A ball screw's thrust, up to 1,790 N away from its rail, enters the rail's end through this housing, which holds two 8 x 22 x 7 mm angular-contact bearings side by side. Taking the screw's axis and the rail's end face as datum, the bearings start 1.5 mm outside; the rail has M4 threads 24.5 mm to each side, 2 and 13 mm below the axis, and a channel whose floor is 10 mm below; the bearings' cover takes four M3 on a 30 mm circle; and the next housing has a 40 mm recess and four M4 on a 70 mm circle. A ring-shaped stop with a 3.5 mm head must end 7 mm inside the rail, its foot 16.4 mm across and 1.5 long with a 17 mm bead. The yearly need is 300, assembled without an alignment rig.

Seat, pilot and stop must share one axis, so I mill and bore the housing from 6061-T6.

It is a 58 mm square, 14 thick, with a 40 mm pilot standing 2.2 mm proud for the next housing. The 22 mm seat runs through both and ends on a 1.5 mm shoulder. It is 14.7 deep for a 14 mm pair, so the cover's spigot enters and clamps the rings.

Thrust pulls the housing off the rail above its four M4 screws, so the upper two carry it: 1,790 x 13 / 11 / 2 = 1,060 N each, 121 MPa on 8.78 mm². Their 4.5 mm holes let the housing float until the screw has centred it.

On the rail side a nose of 19.4 mm diameter reaches 3.5 mm into the channel, 0.3 mm above the floor. It holds the stop in a seat with a snap groove. Two M3 holes, 24 mm apart, are in the top edge.

The model, in FreeCAD:

```python
"""Bearing housing. z = 0 lies on the rail's end. Z is the screw's axis and points away from the rail; Y is up, so END_HOLES gives each hole's x and y here. The nose reaches into the channel and carries the bumper. The housing floats on its screws until the ball screw has centred it."""

import math

import FreeCAD as App
import Part
from FreeCAD import Vector

PITCH = {1.6: 0.35, 2: 0.4, 2.5: 0.45, 3: 0.5, 4: 0.7, 5: 0.8, 6: 1.0}
CLEAR = {1.6: 1.8, 2: 2.4, 2.5: 2.7, 3: 3.4, 4: 4.5, 5: 5.5}
COUNTERBORE = {1.6: 3.2, 2.5: 5.0, 3: 6.0, 4: 7.4, 5: 9.5}
LEAD_IN = 0.4  # chamfer on the seats and the pilot
END_HOLES = [(y, z) for y in (-24.5, 24.5) for z in (-2, -13)]
MOULD_PLAY = 0.1
FIXED_BEARING = (8, 22, 7)
HOUSING_W = 58
BUMPER_D = 16.4
BUMPER_SEAT = 1.5
BUMPER_BORE = 13
BEAD_D = 17
BEAD_GROOVE = 0.7
HOUSING_T, HOUSING_R, HOUSING_EDGE = 14, 1.5, 0.4
TOP_HOLE_PITCH, TOP_THREAD = 24, 6
NOSE_D, NOSE_L, HOUSING_SINK = 19.4, 3.5, 4.5
PILOT_D, PILOT_L, SHOULDER_D, SHOULDER_T = 40, 2.2, 18.5, 1.5
COVER_PCD = 30
COVER_THREAD = 7.5
MOTOR_PCD = 70
UP = Vector(0, 0, 1)
DOWN = Vector(0, 0, -1)
CORNERS = [(u * MOTOR_PCD / math.sqrt(8), v * MOTOR_PCD / math.sqrt(8)) for u in (-1, 1) for v in (-1, 1)]
COVER_HOLES = [(u * COVER_PCD / math.sqrt(8), v * COVER_PCD / math.sqrt(8)) for u in (-1, 1) for v in (-1, 1)]


def sink(d, depth, at, way=DOWN):
    return Part.makeCylinder(d / 2, depth, at, way)


def mouth(d, at, way=DOWN, width=LEAD_IN):
    return Part.makeCone(d / 2 + width, d / 2, width, at, way)


def seat(d, depth, at, way=DOWN):
    return [sink(d, depth, at, way), mouth(d, at, way)]


def drilled_depth(size, thread):
    return thread + 2.5 * PITCH[size]


def tapped(size, thread, at, way=DOWN):
    return [
        sink(size, thread, at, way),
        sink(size - PITCH[size], drilled_depth(size, thread), at, way),
    ]


def bumper_seat(z):
    groove = Vector(0, 0, z + BUMPER_SEAT - BEAD_GROOVE)
    return seat(BUMPER_D, BUMPER_SEAT, Vector(0, 0, z), UP) + [
        sink(BEAD_D + MOULD_PLAY, BEAD_GROOVE, groove, UP)
    ]


top = HOUSING_T + PILOT_L

part = Part.makeBox(HOUSING_W, HOUSING_W, HOUSING_T, Vector(-HOUSING_W / 2, -HOUSING_W / 2, 0))
part = part.makeFillet(HOUSING_R, [e for e in part.Edges if abs(e.CenterOfMass.z - HOUSING_T / 2) < 0.01])
part = part.makeChamfer(HOUSING_EDGE, [e for e in part.Edges if abs(e.CenterOfMass.z - HOUSING_T / 2) > 1])

pilot = Part.makeCylinder(PILOT_D / 2 - 0.01, top)
pilot = pilot.makeChamfer(LEAD_IN, [e for e in pilot.Edges if abs(e.CenterOfMass.z - top) < 0.01])
nose = Part.makeCylinder(NOSE_D / 2, NOSE_L, Vector(0, 0, -NOSE_L))
part = part.fuse(pilot).removeSplitter()
part = part.fuse(nose).removeSplitter()

centre = Vector(0, 0, top)
cuts = seat(FIXED_BEARING[1], top - SHOULDER_T, centre)
cuts.append(sink(SHOULDER_D, top - SHOULDER_T + 0.4, centre))
cuts.append(sink(BUMPER_BORE, top + NOSE_L, centre))
for x, y in COVER_HOLES:
    cuts += tapped(3, COVER_THREAD, Vector(x, y, top))
for x, y in END_HOLES:
    cuts.append(sink(CLEAR[4], HOUSING_T, Vector(x, y, HOUSING_T)))
    cuts.append(sink(COUNTERBORE[4], HOUSING_SINK, Vector(x, y, HOUSING_T)))
for x, y in CORNERS:
    cuts.append(sink(4, HOUSING_T, Vector(x, y, HOUSING_T)))
cuts += bumper_seat(-NOSE_L)
for x in (-TOP_HOLE_PITCH / 2, TOP_HOLE_PITCH / 2):
    cuts += tapped(3, TOP_THREAD, Vector(x, HOUSING_W / 2, HOUSING_T / 2), Vector(0, -1, 0))

for tool in cuts:
    part = part.cut(tool)

result = part.removeSplitter()
Part.show(result)
```
